Design the screw that clamps the wires at each terminal of a motor breaker. Sizes in mm, heights from the top of its nut.
- The nut is a standard M4, 3.2 high, held in plastic. Below it the hole is free down to -10.6. A copper strap 1.2 thick with a 4.3 hole lies on it.
- A roof-shaped clamp plate rides under the head: 1.6 thick, hole 3.8, edges 3.1 below its top. It must rise with the screw, rock a little to suit unequal wires, and never come off.
- Wires are up to 2.3 thick; the plate must open at least 4 above the strap.
- At height 11.6 the housing has a hole of 6.7 for the screwdriver. The screw must not pass through it or leave the nut.
- The nearest wall is 4.5 from the axis.
- Tightening torque 1.7 N m, by slotted or cross screwdriver.
- 3,000,000 a year.

A captive clamp plate needs a neck thinner than the thread. Cold heading and thread rolling give that without cutting: the shank is headed at 3.55 mm, the plate goes on, and rolling then raises an M4 crest that its 3.8 mm hole cannot pass. The plain neck is 2.6 mm long, so the 1.6 mm plate can rock.

The head is 7.4 mm wide, too wide for the 6.7 mm hole above. At 2.8 mm high it lets the plate open 11.6 - 1.2 - 2.8 - 3.1 = 4.5 mm over the strap. The shank is 11.5 mm long, so the thread is still in the nut when the head meets the housing.

At 1.7 N m the pull is about 1.7 / (0.2 x 0.004) = 2,100 N, or 270 MPa on the 3.14 mm thread root. Boron steel hardened to class 8.8 yields at 640 MPa, which leaves room for the twist. Zinc plating protects it. The head has both a slot and a cross recess.

The model, in build123d:

```python
"""Terminal screw, head up; z is counted from the underside of its head, not from the top of the nut."""

from build123d import *

thread_d = 4
screw_l = 11.5
head_d = 7.4
head_h = 2.8
head_r = 1.2
neck_d = 3.55
neck_l = 2.6
ADD = Mode.ADD
CUT = Mode.SUBTRACT
TOP = Plane.XY
HERE = ((0, 0),)


def span(size, middle=0):
    return middle - size / 2, middle + size / 2


def rise(sketch, w, mode=ADD, taper=0, on=TOP):
    """Extrudes a sketch from w[0] to w[1] along the plane's normal; it narrows by taper on the way."""
    solid = extrude(sketch, abs(w[1] - w[0]), dir=(0, 0, 1), taper=taper, mode=Mode.PRIVATE)
    add(on.offset(w[0]) * (solid if w[1] > w[0] else solid.mirror(TOP)), mode=mode)


def pad(u, v, w, mode=ADD, taper=0, on=TOP, at=HERE, r=0):
    with BuildSketch() as sketch:
        with Locations(*at), Locations((sum(u) / 2, sum(v) / 2)):
            Rectangle(abs(u[1] - u[0]), abs(v[1] - v[0]))
        if r:
            fillet(sketch.vertices(), r)
    rise(sketch.sketch, w, mode, taper, on)


def post(d, w, mode=ADD, taper=0, on=TOP, at=HERE):
    with BuildSketch() as sketch:
        with Locations(*at):
            Circle(d / 2)
    rise(sketch.sketch, w, mode, taper, on)


screw_slot, screw_cross, screw_cone = (1, 1.1), (4.2, 1, 2), (3.2, 22)

with BuildPart() as screw:
    post(head_d, (0, head_h))
    fillet(screw.edges().sort_by(Axis.Z)[-1], head_r)
    post(neck_d, (0, -neck_l))
    post(thread_d, (-neck_l, -screw_l))
    chamfer(screw.edges().sort_by(Axis.Z)[0], 0.3)
    pad(span(head_d), span(screw_slot[0]), (head_h, head_h - screw_slot[1]), CUT)
    for u, v in (screw_cross[:2], screw_cross[1::-1]):
        pad(span(u), span(v), (head_h, head_h - screw_cross[2]), CUT)
    post(screw_cone[0], (head_h, head_h - screw_cross[2]), CUT, screw_cone[1])

result = screw.part
```
